A milling head has a hood against chips and fingers. This is its front wall. The datum is the middle of its lower edge, on the outer face.

- Two flat side walls, 1.5 thick and 228 high, stand behind its left and right edges. Their outer faces are 188 apart.
- The spindle's axis is upright, 90 behind the datum. Its round nose, 96 across, reaches from 12 to 101 above the datum.
- Seal air leaves the nose through a port that faces forward, 41 above the datum. It must blow out freely, and the user must be able to see and wipe the front of the nose.
- Loads are only chips, a hand's touch and the head's own movement, so low mass helps.
- 20 a year, painted.

The wall must cover the spindle yet leave the front of its nose open. An arch cut up from the lower edge does both. It is 74 mm wide and 105 mm high, so it ends 4 mm above the nose, and the air port at 41 mm lies in its straight part. The top is a half circle of 37 mm radius. On each side 57 mm of sheet remains, and 123 mm above.

The outline is 188 x 228 mm, flush with the side walls, whose front edges it covers. They are joined by welds along these two corners.

Nothing loads it beyond touch, so 1.5 mm DC01 is enough and matches the sides for welding. It weighs 35,700 mm² x 1.5 mm x 7.85 g/cm³ = 0.42 kg. Laser cutting makes outline and arch in one go, with no bend.

The model, in build123d:

```python
"""Hood front."""

from build123d import *

THIN = 1.5
HOOD_W = 188
HOOD_H = 228
ARCH_W = 74
ARCH_H = 105

with BuildPart() as front:
    with BuildSketch(Plane.XZ):
        Rectangle(HOOD_W, HOOD_H, align=(Align.CENTER, Align.MIN))
        SlotOverall(2 * ARCH_H, ARCH_W, rotation=90, mode=Mode.SUBTRACT)
    extrude(amount=-THIN)

result = front.part
```
